- Joins the two tubes of a robot's upper arm to the shaft on which the arm swings.
- Datum: the shaft's axis and the arm's mid-plane.
- Shaft: 10 mm, running across through the whole block. It must turn with the block, and draw out for service. It has a flat, 0.5 mm deep and 7 mm long, that faces up 63 mm from the mid-plane.
- Tubes: 25 mm outside, 22 mm inside, square to the shaft at 45 mm each side of the mid-plane. They enter from above, end 28 mm below the axis and are bonded in. Each already has 10.2 mm cross holes for the shaft. Cables enter them from below.
- Spacers on the shaft leave 140.2 mm for the block.
- The arm swings 56°. Fixed screw heads below come within 41 mm of the axis.
- Load: 900 N between shaft and tubes, in the plane of swing.
- Every gram counts, as the arm has a mass limit. Two a year.

Two deep tube seats and a long cross bore must stand square to each other, so I mill one block of 6061-T6, 140 × 50 × 60 mm. Its corners swing at √(25² + 30²) = 39 mm, just clear of the screw heads.

The tube seats are 25.1 mm, which leaves a thin bond gap. They run 58 mm deep and end on a 2 mm ledge with a 22 mm opening, so the tubes bottom at the right height and cables still pass. The cables bend against the lower edge of each opening as the arm swings, and a sharp edge would cut into them, so both edges are rounded to 1 mm.

The shaft's bore is 10.03 mm, and a long reamer clears it in one pass after bonding. Near one end an M5 thread comes down from the top onto the shaft's flat. One screw there locks it, and lets it out again.

The middle carries little, so a pocket of 56 × 42 mm, 55 mm deep, is milled from below. It removes about 0.34 kg and leaves 4 mm walls front and back and a 5 mm roof.

The model, in CadQuery:

```python
"""Shoulder block."""

import cadquery as cq

LEAD = 0.5  # lead-in of bores and shafts
CLEAR = {3: 3.4, 4: 4.5, 5: 5.5, 6: 6.6}  # ISO 273 medium
PIVOT_BORE = 10.03
TUBE_D, TUBE_WALL, TUBE_X, TUBE_SEAT = 25, 1.5, 45, 25.1
TUBE_ENDS = (-28, 429)
BLOCK, BLOCK_R, LOCK_X = (140, 50, 60), 4, -63
BLOCK_POCKET, POCKET_R, LOCK_RELIEF = (56, 42, 55), 9, 10
CABLE_R = 1  # rounds the edges that the cables bend against
SIDES = (1, -1)


w, t, h = BLOCK
pocket = (
    cq.Workplane("XY", origin=(0, 0, -h / 2))
    .rect(*BLOCK_POCKET[:2])
    .extrude(BLOCK_POCKET[2])
    .edges("|Z")
    .fillet(POCKET_R)
)
part = cq.Workplane("XY").box(w, t, h).edges("|Z or >Z").fillet(BLOCK_R).cut(pocket)
part = (
    part.faces(">Z")
    .workplane(origin=(0, 0, 0))
    .pushPoints([(s * TUBE_X, 0) for s in SIDES])
    .cboreHole(TUBE_D - 2 * TUBE_WALL, TUBE_SEAT, h / 2 - TUBE_ENDS[0])
    .faces(">Z")
    .edges("%CIRCLE")
    .chamfer(LEAD)
)
# the two openings are the widest circles in the bottom face
part = part.faces("<Z").edges(cq.selectors.RadiusNthSelector(-1)).fillet(CABLE_R)
part = (
    part.faces("<X")
    .workplane(origin=(0, 0, 0))
    .hole(PIVOT_BORE)
    .faces("<X or >X")
    .edges("%CIRCLE")
    .chamfer(LEAD)
)
# the lock screw stands over the shaft
part = (
    part.faces(">Z")
    .workplane(origin=(LOCK_X, 0, 0))
    .cboreHole(5, CLEAR[5], LOCK_RELIEF, depth=h / 2)
)

result = part
```
